The leading edge of a roll top desk's curtain, which the user pulls down to the desktop and pushes up again.

- Tracks: one groove at each side, 11 wide and 9 deep, in faces 1,438 mm apart. From the desktop each runs 87 mm straight up, then bends back through 28° at 94 mm radius, then follows a 720 mm radius. Travel is 536 mm.
- Behind it follow slats 8 mm thick, glued on canvas along their rear faces. The canvas must also be glued to this part, in line with the slats' backs.
- Two bow handles, with M4 threads 96 mm apart, have grips centred 27 mm off the front face.
- Load: up to 60 N from both hands, along the travel.
- It lands on the desktop and is seen from the front: stained, visible grain.
- Yearly need: 60.

The front bend decides the ends. The rail is 67 mm wide. Along the bend's outer wall, of 99.5 mm radius, a solid tongue that long needs 99.5 x (1 - cos 14°) + 9.4 x tan 14° = 5.3 mm of play. An 8 mm tongue in an 11 mm groove has 3. So each end is cut to two lugs, 8 x 8 mm. Tilted 18° in the bend, a lug takes about 10.1 mm.

At 59 mm centres the lugs also resist the handles: 60 N acting 33 mm off their middle gives 34 N, shared by both ends.

The rail is solid oak, sawn and routed with straight grain. Its leading 16 mm is 19 thick, to land on the desktop. Behind that the back is rebated to 10 mm, so the canvas lies in one plane with the lugs' and slats' backs.

The handles sit 522 mm either side of the middle, so each hand pulls near its own track.

The part in OpenSCAD (millimetres):

```openscad
/* Lift rail. Each tongue is cut away to two lugs, as far apart as they go: they pass the front bend, and take the handles' leverage.

Drawn lying on its back: y counts from the leading edge toward the slats, z toward the front face, and z = 0 is the plane where the canvas is glued. */

$fn = 96;

T = 19;  // 3/4 in: frames, tops and thick plywood
FIT = 0.2;  // gap to the first slat, half of it taken off this rail
RUN = 0.5;  // room where wood runs on wood
SIDE_PLAY = 1;  // room beside what is wide
EASE = 2;  // radius of eased edges
CLEAR = 4.5;
HANDS = [-1, 1];
OUTER = 738;
INNER = OUTER - T;
SLAT_T = 8;
LIFT_W = 67;
LIFT_T = 10;
LIFT_RIB = 16;  // behind its front edge the rail is rebated for the canvas
LUG_W = 8;
HANDLE_X = 522;
HANDLE_Y = 34;
HANDLE_SPAN = 96;
TRACK_DEPTH = 9;
SLAT_L = 2 * (INNER + TRACK_DEPTH - SIDE_PLAY);
eps = 0.01;

function span(size, middle = 0) = [middle - size / 2, middle + size / 2];

shoulder = INNER - SIDE_PLAY - RUN;
width = LIFT_W - FIT / 2;

module rail_profile() {
    // plate, eased along both edges of the front face
    hull() {
        square([width, LIFT_T - EASE]);
        for (y = [EASE, width - EASE])
            translate([y, LIFT_T - EASE]) circle(r = EASE);
    }
    // rib, eased along the leading edge only
    hull() {
        translate([0, LIFT_T - T + EASE]) square([LIFT_RIB, T - 2 * EASE]);
        translate([EASE, LIFT_T - T]) square([LIFT_RIB - EASE, EASE]);
        translate([EASE, LIFT_T - T + EASE]) circle(r = EASE);
    }
}

module rail() {
    rotate([90, 0, 90])
        linear_extrude(height = 2 * shoulder, center = true)
            rail_profile();
}

module notches() {
    r = EASE + 0.5;
    for (x = span(SLAT_L))
        translate([x, width / 2])
            offset(r = r) offset(delta = -r)
                square([SLAT_L - 2 * shoulder, width - 2 * LUG_W], center = true);
}

module tongues() {
    linear_extrude(height = SLAT_T)
        difference() {
            translate([-SLAT_L / 2, 0]) square([SLAT_L, width]);
            notches();
        }
}

difference() {
    union() {
        rail();
        tongues();
    }
    for (s = HANDS, x = span(HANDLE_SPAN, s * HANDLE_X))
        translate([x, HANDLE_Y, -eps])
            cylinder(d = CLEAR, h = LIFT_T + 2 * eps);
}
```
